Inside a small motor, four coil ends must reach a four-pin connector. This piece joins them and covers the coil ends. Heights are from its underside, which rests on the winding's insulator; x points from the motor's axis to the connector.

- Terminal pins: 0.5 mm round, at (4.63, ±7.60) and (-7.60, ±4.63), standing 1.3 mm above the underside.
- Connector: four 0.5 mm square pins at x 9.5 mm, 2 mm apart, centred; its housing stands at 0.8 mm.
- Connections: the connector's pin at y -3 mm to the terminal pin at (4.63, -7.60), -1 mm to (-7.60, -4.63), 1 mm to (-7.60, 4.63), 3 mm to (4.63, 7.60). The first two are phase A, the others phase B.
- Insulator's recess for the connector end: 8.6 mm wide, to x 11.0 mm.
- Cap: hub radius 5.9 mm; walls 8.8 mm from the axis at the flats, 5.9 mm to each side of the axis round the pins.
- The cap has ledges at 1.0 mm, over x 7.2 to 8.9 mm and 5.2 to 5.9 mm to each side. They are there to take the plug's pull.
- 0.6 A a phase; 50,000 a year.

A circuit board does this in one straight move: it drops over the four terminal pins and is soldered. FR4 of 0.8 mm, with the copper on top included, brings its top to the height at which the connector stands.

The outline is a ring. Its 6.15 mm inner radius clears the cap's hub, and its flats, 8.65 mm from the axis, clear the walls. Three sides are widened into lobes, since the terminal pins lie near the corners; they leave 0.7 mm of board round each hole. The holes are 0.7 mm for the round pins. The connector's are 0.75 mm, because a 0.5 mm square pin measures 0.71 mm across its corners.

A tab 8.4 mm wide carries the connector and lies in the insulator's recess with 0.1 mm to spare. Beside it, two ears, 11.4 mm over both, reach about 0.5 mm under the cap's ledges. The ears carry no copper, so the ledges stop the board after 0.24 mm of lift. Until then the joints at the terminal pins carry the whole pull, and the connector's own joints always do; the ledges only keep a hard pull from tearing the board off its pins.

With only an outline and holes, the board would connect nothing. Four copper tracks run on its top, 0.5 mm wide and 35 µm thick, which bear over 1 A each against the 0.6 A. All eight holes are plated, with a ring of copper 0.3 mm wide round each for the solder to hold. The rings are on both faces, since the terminal pins are soldered on top and the connector's below. Those below stand 35 µm out of the underside, where the insulator is open for the wire's wraps and the connector's tails. The two tracks from the far terminal pins pass inside the near ones, where 2.4 mm of board lies between hole and inner edge, so no tracks cross. All stay clear of the ears, which can touch the cap.

The model, in CadQuery:

```python
"""Terminal board."""

import math
import cadquery as cq

POLES = 8
WALL = 0.6
TERMINAL_AT = (8.65, 2.1)  # along a pole and across it
HOLDER_W = 9.8
HOLDER_TO = 11.6  # from the axis
BOARD_T = 0.8  # with the copper on top
BOARD_PLAY = 0.1
BOARD_IN_R = 6.15
BOARD_OUT = 8.65  # from the axis to the flats of its ring, which covers the coil ends
BOARD_CORNER_R = 0.5
LOBE_R = 1  # round the terminal pins
EARS_TO = 8.7  # from the axis
EARS_W = 11.4  # over both, and over the lobes
BOARD_HOLE_D = 0.7  # plated, for the terminal pins
PLUG_PINS = 4
PLUG_PITCH = 2
PLUG_ROW = 9.5  # from the axis
PLUG_HOLE_D = 0.75
COPPER_T = 0.035
RING_W = 0.3  # copper round each hole, on both faces
TRACK_W = 0.5
NEAR_BENDS = [(7.7, 45)]  # from the axis, and in degrees from the connector
FAR_BENDS = [(7, 120), (7, 90), (7, 60), (7, 30)]  # inside the near terminal pins
TRACKS = {"A+": NEAR_BENDS, "A-": FAR_BENDS, "B-": FAR_BENDS, "B+": NEAR_BENDS}  # in the order of the connector's pins
POLE_ANGLE = 360 / POLES
TERMINALS = {"A+": (7, -1), "A-": (5, -1), "B+": (1, 1), "B-": (3, 1)}  # the pole behind which each pin stands, and on which side
TAB_W = HOLDER_W - 2 * (WALL + BOARD_PLAY)
TAB_TO = HOLDER_TO - WALL - BOARD_PLAY
PLUG_PLACES = [(k - (PLUG_PINS - 1) / 2) * PLUG_PITCH for k in range(PLUG_PINS)]


def polar(r, degrees):
    return r * math.cos(math.radians(degrees)), r * math.sin(math.radians(degrees))


def turned(point, degrees):
    c, s = polar(1, degrees)
    return point[0] * c - point[1] * s, point[0] * s + point[1] * c


def on_terminal(name):
    pole, side = TERMINALS[name]
    return turned((TERMINAL_AT[0], side * TERMINAL_AT[1]), pole * POLE_ANGLE)


def board_corners():
    """An octagon whose three flats away from the connector are widened into lobes for the terminal pins."""
    lobe = EARS_W / 2
    slant = BOARD_OUT * math.sqrt(2) - lobe  # where the octagon's slanted flats meet the lobes and ears
    half = [
        (TAB_TO, TAB_W / 2),
        (EARS_TO, TAB_W / 2),
        (EARS_TO, lobe),
        (slant, lobe),
        (lobe, slant),
        (lobe, BOARD_OUT),
        (-lobe, BOARD_OUT),
        (-lobe, slant),
        (-slant, lobe),
        (-BOARD_OUT, lobe),
    ]
    return half + [(x, -y) for x, y in reversed(half)]


def track_corners(name, plug_y):
    """The outline of a track, from its terminal pin round its bends to its connector pin."""
    side = TERMINALS[name][1]
    points = [on_terminal(name), *[polar(r, side * angle) for r, angle in TRACKS[name]], (PLUG_ROW, plug_y)]
    ways = [math.degrees(math.atan2(v - y, u - x)) for (x, y), (u, v) in zip(points, points[1:])]
    left, right = [], []
    for (x, y), a, b in zip(points, ways[:1] + ways, ways + ways[-1:]):
        dx, dy = polar(TRACK_W / 2 / math.cos(math.radians((b - a) / 2)), (a + b) / 2 + 90)
        left.append((x + dx, y + dy))
        right.append((x - dx, y - dy))
    return right + left[::-1]


def pillars(points, diameter):
    """Round pillars through the board and the copper on both faces."""
    return (
        cq.Workplane("XY", origin=(0, 0, -COPPER_T))
        .pushPoints(points)
        .circle(diameter / 2)
        .extrude(BOARD_T + COPPER_T)
    )


terminal_points = [on_terminal(name) for name in TERMINALS]
plug_points = [(PLUG_ROW, y) for y in PLUG_PLACES]

board = (
    cq.Workplane("XY")
    .polyline(board_corners())
    .close()
    .extrude(BOARD_T - COPPER_T)
    .edges("|Z and (not (>X or <X or >Y or <Y))")
    .fillet(BOARD_CORNER_R)
    .edges("|Z and (<X or >Y or <Y)")
    .fillet(LOBE_R)
    .cut(cq.Workplane("XY").circle(BOARD_IN_R).extrude(BOARD_T))
)

# tracks
for name, y in zip(TRACKS, PLUG_PLACES):
    track = (
        cq.Workplane("XY", origin=(0, 0, BOARD_T - COPPER_T))
        .polyline(track_corners(name, y))
        .close()
        .extrude(COPPER_T)
    )
    board = board.union(track)

# rings on both faces, joined by the plating
board = (
    board.union(pillars(terminal_points, BOARD_HOLE_D + 2 * RING_W))
    .union(pillars(plug_points, PLUG_HOLE_D + 2 * RING_W))
    .cut(pillars(terminal_points, BOARD_HOLE_D))
    .cut(pillars(plug_points, PLUG_HOLE_D))
)

result = board
```
